In a cargo robot's battery tub, a shelf carries the power electronics above the battery packs: eight units of 5.7 kg together, each on two M5 screws, and below it two plastic pack guides, 328 mm wide, on M6 screws along the centre line at x = ±85 and ±405 mm. It spans two walls 332 mm apart, which have M6 threads at x = ±120 and ±400 mm, 28.5 mm above the shelf's underside; the tub is 1,000 mm long, and cross webs at x = ±240 mm begin 45 mm above that underside. Battery leads rise within 40 mm of the middle in x and 90 mm in y, the robot drives over rough ground, and 40 shelves are needed a year.

The load is light but shaken, and the shelf must reach two walls without extra brackets. One 5 mm sheet of 5052 does it: laser-cut, with both long edges bent up into lips that screw to the walls. 5052 takes the 6 mm inside radius well. If the shelf measured 332 mm over the lips, the full distance between the walls, the least excess from bending would jam it. So it is 331.4 ± 0.4 mm wide, which leaves at least 0.2 mm to slide it in; the wall screws then draw the lips out to the walls.

The lips point up because the guides below fill almost the whole width. They are 42 mm high, which puts the wall screws well clear of the bend and keeps the lips under the cross webs. They also stiffen the long edges.

The shelf is 940 mm long, so it reaches past the outermost guide screws and stays inside the tub. A 90 × 230 mm opening in the middle, with 20 mm corners, lets the battery leads through. Its laser-cut edge is only 5 mm from the nearest leads, which on a bare edge could chafe through to the metal on rough ground. So, before the leads go in, the edge is deburred and lined all round with rubber edge trim for 5 mm sheet. The trim stands at most 3 mm into the opening, which leaves the leads 2 mm, and where they swing further they meet rubber.

The sixteen M5 holes are tapped straight into the sheet, so no nuts are needed over the packs. Five millimetres gives six turns of thread, enough for units of 1.4 kg at most. The guides' four holes are plain 6.6 mm.

CAD program (FreeCAD, mm):

```python
"""Shelf. x and y start from the tub's middle and z from the ground: the shelf's underside lies at z = 554.5."""

import math
import FreeCAD as App
import Part
from FreeCAD import Vector

PLATE, SKIN_PLATE = 12, 6
BELLY_Z = 330
HULL_LOW = BELLY_Z + SKIN_PLATE
TUB_Y = 178
TUB_IN = TUB_Y - PLATE
PACK = (385, 140, 200)
PACK_PLAY = 2.5
GUIDE_FLOOR = 8
GUIDE_SCREW_X = (85, 405)
SHELF_Z = HULL_LOW + 2 * GUIDE_FLOOR + PACK[2] + PACK_PLAY
SHELF_X, SHELF_T, SHELF_BEND_R, SHELF_LIP, SHELF_SCREWS, SHELF_SLOT = 470, 5, 6, 42, [(120, 583), (400, 583)], (90, 230)
SHELF_Y = TUB_IN - 0.3  # half the width over the lips; the play at each wall takes up the bends' tolerance
SHELF_UNITS = {  # middle, foot, screw spacing along y
    "Fuse block": [((-160, 0), (100, 220), 200)],
    "Distribution block": [((160, 0), (100, 220), 200)],
    "Contactor": [((-300, -60), (56, 90), 72), ((-300, 60), (56, 90), 72)],
    "Converter 24 V": [((330, -70), (140, 110), 96)],
    "Converter 12 V": [((330, 70), (140, 110), 96)],
    "Inertial unit": [((-400, 90), (50, 76), 62)],
    "Stop receiver": [((-400, -80), (80, 110), 96)],
}
CLEAR = {3: 3.4, 4: 4.5, 5: 5.5, 6: 6.6, 8: 9, 10: 11, 12: 13.5, 20: 22}
SIDES = (1, -1)


def tan(degrees):
    return math.tan(math.radians(degrees))


def both(values):
    return [s * v for v in values for s in (-1, 1)]


def paired(points):
    """The points and their images across x = 0."""
    return [(s * p[0], *p[1:]) for p in points for s in (-1, 1)]


def on(z, points):
    return [(*p, z) for p in points]


def drill(points, d, depth, out=(0, 0, 1)):
    """Plain holes from points on a face whose normal is out."""
    return [Part.makeCylinder(d / 2, depth, Vector(*p), -Vector(*out)) for p in points]


def setback(angle, t, r):
    return (r + t) * tan(angle / 2)


GUIDE_HOLES = [(x, 0) for x in both(GUIDE_SCREW_X)]


def unit_screws(name):
    return [(x, y + dy) for (x, y), _, span in SHELF_UNITS[name] for dy in both([span / 2])]


SHELF_HOLES = [p for name in SHELF_UNITS for p in unit_screws(name)]


def make_section():
    """The bent sheet's section at the shelf's low x end."""
    fold = setback(90, SHELF_T, SHELF_BEND_R)
    y, z, top = SHELF_Y - fold, SHELF_Z + fold, SHELF_Z + SHELF_LIP
    outer, inner = SHELF_BEND_R + SHELF_T, SHELF_BEND_R

    def at(py, pz):
        return Vector(-SHELF_X, py, pz)

    def line(a, b):
        return Part.LineSegment(at(*a), at(*b)).toShape()

    def arc(s, r):
        m = r * math.sqrt(0.5)
        return Part.Arc(at(s * y, z - r), at(s * (y + m), z - m), at(s * (y + r), z)).toShape()

    return Part.Face(Part.Wire([
        line((-y, z - outer), (y, z - outer)),
        arc(1, outer),
        line((y + outer, z), (y + outer, top)),
        line((y + outer, top), (y + inner, top)),
        line((y + inner, top), (y + inner, z)),
        arc(1, inner),
        line((y, z - inner), (-y, z - inner)),
        arc(-1, inner),
        line((-y - inner, z), (-y - inner, top)),
        line((-y - inner, top), (-y - outer, top)),
        line((-y - outer, top), (-y - outer, z)),
        arc(-1, outer),
    ]))


def make_shelf():
    part = make_section().extrude(Vector(2 * SHELF_X, 0, 0))
    top = SHELF_Z + SHELF_LIP
    corners = [
        e for e in part.Edges
        if abs(abs(e.CenterOfMass.x) - SHELF_X) < 0.01 and abs(e.CenterOfMass.z - top) < 0.01
    ]
    part = part.makeFillet(5, corners)

    x, y = SHELF_SLOT
    slot = Part.makeBox(x, y, SHELF_T, Vector(-x / 2, -y / 2, SHELF_Z))
    upright = [e for e in slot.Edges if e.BoundBox.ZLength > SHELF_T / 2]
    cuts = [slot.makeFillet(20, upright)]  # its edge is deburred and lined with rubber edge trim
    for s in SIDES:
        cuts += drill([(px, s * SHELF_Y, pz) for px, pz in paired(SHELF_SCREWS)], CLEAR[6], SHELF_T, (0, s, 0))
    cuts += drill(on(SHELF_Z + SHELF_T, GUIDE_HOLES), CLEAR[6], SHELF_T)
    cuts += drill(on(SHELF_Z + SHELF_T, SHELF_HOLES), 5, SHELF_T)
    return part.cut(cuts).removeSplitter()


result = make_shelf()
Part.show(result)
```
